- Outer side plate of a powered forearm; carries bearings and joins the drive's parts.
- Datum: elbow axis = z, from the mid-plane; x along the forearm. Parts inside end at z = 22.5; pulleys turn from 25.9.
- At (0, 0): inner ring of bearing 6803, z 16–21, 590 N across; bearing 685, z 19.5–24.5.
- At (69.8, -9.8): bearing 6701, z 18.5–22.5, sinks 1 mm under a wave spring, 17.8 x 2.2 mm, 100 N; a 4 mm shaft runs through to its pulley.
- At (41, -2.8): M3 idler stud, adjustable ±0.6 in y; 5.5 mm nut inside.
- M3 countersunk screws: (111.1, -21.5), (107.1, 4.2), (42.5, -29.3).
- Covers' M3 screws: (30, -24.5), (76, -27.7), (15, -18.3).
- A cap with a 24.6 mm bore slips over the elbow end, z 22.5–25.5.
- Case screws, 2.2 mm, heads on z = 23.6: (40.7, -13.4), (100.2, -22.7).
- Cover's key: from x = 95, y -14.3 to -2.7.
- Fully bent, the turntable reaches about (28, 3).
- 60 a year.

Between the inner parts and the pulleys there is room for a 3 mm plate, with bosses inward where bearings need length. I mill it from 7075 plate.

At the elbow a 16.97 mm journal carries the 6803. No press reaches it, so it is a slip fit and bonded. Its wall round the 685's 11 mm seat is 3 mm: 590 N on a 2.5 mm overhang stress it by about 4 MPa. A 1 mm lip holds the 685 from outside.

The sliding bearing has an 18.02 mm bore in a 22 mm boss, with a lead-in of 0.4 mm. After sinking 1 mm it is still guided over 2.6 mm. The wave spring rests on a floor of 0.8 mm.

The arm dips between elbow and disc to pass under the turntable, and its far end is a fork, 12 mm wide, for the cover's key. The idler's nut slides in a recess 5.6 mm wide, which keeps it from turning while the stud is tightened from outside.

The model, in build123d:

```python
"""Outer frame side."""

import math
from build123d import *

WRIST_PIVOT = 20
FAN_CENTRE = (-151.5, 15)
FAN_FIRST = 2
FAN_STEP = -4.5
FAN = [FAN_FIRST + k * FAN_STEP for k in range(4)]
KNUCKLE_HEIGHT = 5
SWING_AXIS = (15, -21)
RING_D = 68
CORE_TOP, RING_WEB = 26, (28.6, 34.4)
NECK_SCREWS = [(y, z) for y in (-8.5, 8.5) for z in (-10.5, 3.5)]  # in the ball's frame
SPLINE_Z = (8.5, 14.5)
SPLINE_PCD = 44
SPLINE_SCREWS = 8
CUP_Z = -9
CUP_PCD = 17
CUP_SCREWS = 6
MAIN_BEARING_Z = (16, 21)
AXLE_END = -26.5
FRAME_IN = 22.5
FRAME_OUT = 25.5
ARM_R = 11.5
ARM_END_R = 12.2
ARM_SLOPE = -35
OUTER_ARM_HOLLOW = (28, -2, 4)
BELT_CENTRES = 70.5
BELT_SLOPE = -8
IDLER_AT, IDLER_SHIFT = (41, -2.8), 0.6  # it tensions the belt and keeps it under the ring at full flexion
SHELL_SCREWS = [(30, -24.5), (76, -27.7)]
SHELL_KEY = (95, 113, -14.5, -2.5)
CORD_ANCHOR = (-22, -2.5)
CAP_SCREW = (15, -18.3)
IDLER_NUT_DEPTH = 1
DRIVE_SLOPE = 9
DISC_BEARINGS = (18.5, -19.7)
PRELOAD_SPRING = (14.6, 17.8, 2.2)
HUB_BEARING = (12, 18, 4)
DISC_BOSS_D = 22
DISC_LEAD_IN = 0.4
DISC_BOSS_BORE = HUB_BEARING[1] + 0.02
DISC_TOP = DISC_BEARINGS[0] + HUB_BEARING[2]
CASE_SCREWS = [(-29.3, 1), (28, -17.5)]
CASE_SCREW_Z = 23.6
BULKHEAD_X, BULKHEAD_SCREWS = (35, 43), (-18, 8)
SERVO_AT = (14.5, -3)
BALANCER_AT = (-27, 2)
CORD_PULLEY_AT = (-30, -15)
HANDWHEEL_X = 9
HANDWHEEL_LENGTH = 18
SEAT_X = 49.5
INSERT_D = 40
CAGE_Z = (-9.4, 1.1)
RING_SCREW_Z = -20.5
RING_SCREW_TURNS = (205, 275, 345)
GEAR_Z = -22.6
GEAR_WIDTH = 7
ROTATOR_TURN = 241
ROTATOR_PCD = 32
COLLAR_TOP = 7.5
BASE_SCREWS = [(x, y) for x in (-13.8, 13.8) for y in (-7.8, 7.8)]
ROCKER_TOP = 27
ROCKER_SCREWS = [(x, y) for x in (-5.3, 5.3) for y in (-7, 7)]
CHASSIS_Z = (-13.3, -10.8)
BOARD_POST_R = 206
HAND_BOARD_Z = 2.7
NOSE_D = 8
NOSE_PITCH = 0.75
NOSE_LENGTH = 3.5
LEAD = 0.35
NUT_LENGTH = 23.3
BLOCK_FOOT = CHASSIS_Z[1] - KNUCKLE_HEIGHT
BLOCK_SCREWS = [(-18.5, -6.3), (-18.5, 6.3)]
PIVOT_LENGTH = 12.8
MIDDLE_PIVOT_LENGTH = 10.4
RUN = 0.03
TIGHT = 0.006
THUMB_NUT_LENGTH = 16.5
THUMB_PIVOT_LENGTH = 17
BRACKET_X = (11, 21.8)
PLUNGER_D = 8
ADD = Mode.ADD
CUT = Mode.SUBTRACT
X, Y, Z = Vector(1, 0, 0), Vector(0, 1, 0), Vector(0, 0, 1)
COARSE = {1.6: 0.35, 2: 0.4, 2.5: 0.45, 3: 0.5, 4: 0.7, 6: 1, 8: 1.25}
CLEAR = {2: 2.2, 2.5: 2.7, 3: 3.4, 4: 4.5}


def polar(r, angle, centre=(0, 0)):
    return centre[0] + r * math.cos(math.radians(angle)), centre[1] + r * math.sin(math.radians(angle))


def heading(a, b):
    return math.degrees(math.atan2(b[1] - a[1], b[0] - a[0]))


def swung(point, angle, centre=(0, 0)):
    """A point of a frame that lies at centre and is turned by angle."""
    return polar(math.hypot(*point), heading((0, 0), point) + angle, centre)


def bolt_circle(d, count, first=0):
    return [polar(d / 2, first + 360 * k / count) for k in range(count)]


def outline(*corners):
    """A sketch through corners (x, y), or (x, y, radius) where they are rounded."""
    with BuildSketch(mode=Mode.PRIVATE) as sketch:
        Polygon(*[c[:2] for c in corners], align=None)
        for c in corners:
            if len(c) > 2:
                fillet(sketch.vertices().sort_by_distance((*c[:2], 0))[0], c[2])
    return sketch.sketch


def oblong(x0, x1, y0, y1, *radius):
    return outline((x0, y0, *radius), (x1, y0, *radius), (x1, y1, *radius), (x0, y1, *radius))


def contour(*circles):
    """A sketch like a belt laid anticlockwise round circles (x, y, radius); a negative radius is a hollow."""
    normals = [heading(a, b) - math.degrees(math.acos((a[2] - b[2]) / math.dist(a[:2], b[:2]))) for a, b in zip(circles, circles[1:] + circles[:1])]
    with BuildSketch(mode=Mode.PRIVATE) as sketch:
        with BuildLine():
            for k, c in enumerate(circles):
                come, go, after = normals[k - 1], normals[k], circles[(k + 1) % len(circles)]
                wrap = (go - come) % 360 if c[2] > 0 else -((come - go) % 360)
                ThreePointArc(*[polar(c[2], come + wrap * t, c) for t in (0, 0.5, 1)])
                Line(polar(c[2], go, c), polar(after[2], go, after))
        make_face()
    return sketch.sketch


def pad(sketch, start, end, plane=Plane.XY, mode=ADD):
    """Extrudes a sketch between two distances from a plane."""
    return extrude(plane.offset(start) * sketch, amount=end - start, dir=plane.z_dir, mode=mode)


def cut(sketch, start, end, plane=Plane.XY):
    pad(sketch, start, end, plane, CUT)


def bosses(points, d, start, end, plane=Plane.XY, mode=ADD):
    with BuildSketch(mode=Mode.PRIVATE) as sketch:
        with Locations(*points):
            Circle(d / 2)
    return pad(sketch.sketch, start, end, plane, mode)


def holes(points, d, start, end, plane=Plane.XY):
    bosses(points, d, start, end, plane, CUT)


def turn(*profile, at=Location(), mode=ADD):
    """Revolves a profile of (diameter, z) about z."""
    revolve(at * (Plane.XZ * outline(*[(d / 2, z) for d, z in profile])), Axis.Z.located(at), mode=mode)


def along(at, way, x_dir=None):
    """The place of a round piece whose z points along way."""
    return Location(Plane(origin=at, x_dir=x_dir, z_dir=way))


def countersunk(points, way, d, depth):
    """Clearance holes for ISO 10642 screws whose heads lie flush at points and look along way."""
    head = 2.24 * d
    for at in points:
        turn((0, 3), (head, 3), (head, 0), (CLEAR[d], (CLEAR[d] - head) / 2), (CLEAR[d], -depth), (0, -depth), at=along(at, way), mode=CUT)


def thread(d, at, way, length, male=False, pitch=None):
    return {"male": male, "d": d, "pitch": pitch or COARSE[d], "from": list(at), "to": list(Vector(at) + way * length)}


def tapped(threads, runout=3):
    """Cuts tapped holes at their major diameter; the tap drill goes some pitches further."""
    for t in threads:
        run = Vector(t["to"]) - Vector(t["from"])
        core, deep = t["d"] - t["pitch"], run.length + runout * t["pitch"]
        turn((0, 0), (t["d"], 0), (t["d"], run.length), (core, run.length), (core, deep), (0, deep), at=along(t["from"], run), mode=CUT)


CENTRE = [(0, 0)]
DISC_AT = polar(BELT_CENTRES, BELT_SLOPE)
RING_SCREW_WAYS = [Vector(*polar(1, a)) for a in RING_SCREW_TURNS]
THREADS = {}  # by piece


def in_forearm(x, y):
    """A point of the drive's frame, in the forearm's."""
    return swung((x, y), DRIVE_SLOPE, DISC_AT)


PANEL_SEATS = [(sum(BULKHEAD_X) / 2, -34, -8), (66, -34.5, -8.5)]  # on the bulkhead and the carrier
BETWEEN_FINGERS = [FAN[0] + FAN_STEP / 2, FAN[2] + FAN_STEP / 2]
BOARD_POSTS = [polar(BOARD_POST_R, a, FAN_CENTRE) for a in BETWEEN_FINGERS]
FRICTION_WAY = Vector(*polar(1, 100), 0)  # on the inner side
FRICTION_AT = FRICTION_WAY * (RING_D / 2) + Z * (sum(RING_WEB) / 2)
THREADS["Lamination ring"] = [thread(4, FRICTION_AT, -FRICTION_WAY, 9.5)]
SPLINE_HOLES, CUP_HOLES = bolt_circle(SPLINE_PCD, SPLINE_SCREWS), bolt_circle(CUP_PCD, CUP_SCREWS)
NECK_HALF = 14
ANCHOR_AT = (CORD_ANCHOR[0], NECK_HALF, CORD_ANCHOR[1])  # a shoulder screw carries the eye of the balancer's cord
THREADS["Elbow core"] = [*[thread(3, (*p, SPLINE_Z[0]), -Z, 6.3) for p in SPLINE_HOLES], *[thread(4, (-CORE_TOP, y, z), X, 11) for y, z in NECK_SCREWS], thread(3, ANCHOR_AT, -Y, 6)]
THREADS["Elbow axle"] = [*[thread(4, (*p, CUP_Z), -Z, 5.15) for p in CUP_HOLES], thread(3, (0, 0, AXLE_END), Z, 7)]
INPUT_BEARING_Z = FRAME_OUT - 6
SPACER_AT = in_forearm(*CORD_PULLEY_AT)
FRAME_SCREWS = [*[in_forearm(sum(BULKHEAD_X) / 2, y) for y in BULKHEAD_SCREWS], SPACER_AT]
THREADS["Outer frame side"] = [thread(3, (*p, FRAME_OUT), -Z, FRAME_OUT - FRAME_IN) for p in (*SHELL_SCREWS, CAP_SCREW)]
THREADS["Inner frame side"] = [thread(3, (*p, -FRAME_OUT), Z, FRAME_OUT - FRAME_IN) for p in (*SHELL_SCREWS, CAP_SCREW)]


def frame_outline(hollow):
    """The arm dips, so that it passes under the ring at full flexion; the shell's key slides into the fork in front."""
    end = BULKHEAD_X[1] - 4.5
    plate = contour((0, 0, ARM_END_R), (*polar(24, ARM_SLOPE + 1), ARM_R), (45, -26, 11.3), (*in_forearm(end, -19), 4.5), (*in_forearm(end, 10), 4.5), (80, 12, 3.5), (58, 9, 4), (*hollow[:2], -hollow[2]))
    return plate - oblong(SHELL_KEY[0] - 1, 130, *SHELL_KEY[2:], 4.2)


THREADS["Idler stud"] = [thread(3, (0, 0, -5.4), Z, 3.9, male=True)]
THREADS["Frame spacer"] = [thread(3, (0, 0, side * FRAME_IN), -Z * side, 6) for side in (1, -1)]
THREADS["Bulkhead"] = [*[thread(3, (sum(BULKHEAD_X) / 2, y, side * FRAME_IN), -Z * side, 6) for y in BULKHEAD_SCREWS for side in (1, -1)],
                       thread(8, (BULKHEAD_X[0], *BALANCER_AT), X, 8), thread(NOSE_D, (BULKHEAD_X[0], *SERVO_AT), X, 8, pitch=NOSE_PITCH), thread(3, PANEL_SEATS[0], Y, 7)]
THREADS["Shift fork"] = [thread(3, (*SERVO_AT, 4), -Z, 4)]
ADJUSTER = SEAT_X - HANDWHEEL_X
THREADS["Handwheel"] = [thread(8, (0, 0, ADJUSTER), -Z, ADJUSTER - HANDWHEEL_LENGTH - 3, male=True)]
ROTATOR_HOLES = bolt_circle(ROTATOR_PCD, 3, ROTATOR_TURN + 60)
GEAR_TOP = GEAR_Z + GEAR_WIDTH
CASE_TOP = GEAR_TOP + 0.1
THREADS["Rotator plate"] = [*[thread(2, (*p, CASE_TOP), -Z, 4.5) for p in ROTATOR_HOLES], *[thread(3, out * INSERT_D / 2 + Z * RING_SCREW_Z, -out, 5.6) for out in RING_SCREW_WAYS]]
THREADS["Hand coupling"] = [thread(2.5, (*p, COLLAR_TOP), -Z, COLLAR_TOP - CAGE_Z[1]) for p in BASE_SCREWS]
THREADS["Wrist rocker"] = [thread(2.5, (*p, ROCKER_TOP - WRIST_PIVOT), -Z, 6) for p in ROCKER_SCREWS]
PLUNGER_AT = (BRACKET_X[0] + PLUNGER_D / 2, SWING_AXIS[0])
PLUNGER_BOSS = CHASSIS_Z[0] + 6
THREADS["Palm chassis"] = [*[thread(2, (*p, HAND_BOARD_Z), -Z, 5) for p in BOARD_POSTS], thread(PLUNGER_D, (*PLUNGER_AT, PLUNGER_BOSS), -Z, 6)]
THREADS["Knuckle block"] = [thread(2, (x, BLOCK_FOOT, z), Y, 6.2) for x, z in BLOCK_SCREWS]
THREADS["Finger sleeve"] = THREADS["Thumb sleeve"] = [thread(NOSE_D, (0, 0, 0), Z, NOSE_LENGTH + 1.2, pitch=NOSE_PITCH)]
THREADS["Finger nut"] = [thread(3, (0, 0, -NUT_LENGTH), Z, 6, pitch=LEAD)]
THREADS["Thumb nut"] = [thread(3, (0, 0, -THUMB_NUT_LENGTH), Z, 6, pitch=LEAD)]
THREADS["Finger pivot"] = [thread(2.5, (0, 0, PIVOT_LENGTH / 2), -Z, PIVOT_LENGTH)]
THREADS["Middle pivot"] = [thread(2.5, (0, 0, MIDDLE_PIVOT_LENGTH / 2), -Z, MIDDLE_PIVOT_LENGTH)]
THREADS["Thumb pivot"] = [thread(2.5, (0, 0, THUMB_PIVOT_LENGTH / 2), -Z, THUMB_PIVOT_LENGTH)]

inner, outer = MAIN_BEARING_Z
with BuildPart() as part:
    pad(frame_outline(OUTER_ARM_HOLLOW), FRAME_IN, FRAME_OUT)
    bosses(CENTRE, 19.5, outer, FRAME_IN)
    bosses(CENTRE, 17 - RUN, inner, outer)  # journal for bearing 6803; no press reaches it, so it is bonded
    bosses([DISC_AT], DISC_BOSS_D, DISC_BEARINGS[0], FRAME_IN)
    holes(CENTRE, 11 - TIGHT, inner, INPUT_BEARING_Z + 5)  # seat of bearing 685
    holes(CENTRE, 9.6, inner, FRAME_OUT)
    holes([DISC_AT], DISC_BOSS_BORE, inner, DISC_TOP + PRELOAD_SPRING[2])  # bearing 6701 slides in it on a dry PTFE film, under the wave spring
    turn((0, 0), (DISC_BOSS_BORE + 2 * DISC_LEAD_IN, 0), (DISC_BOSS_BORE, DISC_LEAD_IN), (0, DISC_LEAD_IN), at=Pos(*DISC_AT, DISC_BEARINGS[0]), mode=CUT)
    holes([DISC_AT], 6, inner, FRAME_OUT)
    cut(contour(*[(*polar(IDLER_SHIFT, a, IDLER_AT), 1.6) for a in (90, 270)]), FRAME_IN, FRAME_OUT)
    cut(Pos(*IDLER_AT) * oblong(-2.8, 2.8, -4, 4, 1.2), FRAME_IN, FRAME_IN + IDLER_NUT_DEPTH)  # the idler's nut slides in it, and can't turn
    holes([in_forearm(*p) for p in CASE_SCREWS], 2.4, FRAME_IN, FRAME_OUT)
    holes([in_forearm(*p) for p in CASE_SCREWS], 4.5, CASE_SCREW_Z, FRAME_OUT)
    countersunk([(*p, FRAME_OUT) for p in FRAME_SCREWS], Z, 3, 3)
    tapped(THREADS["Outer frame side"])

result = part.part
```
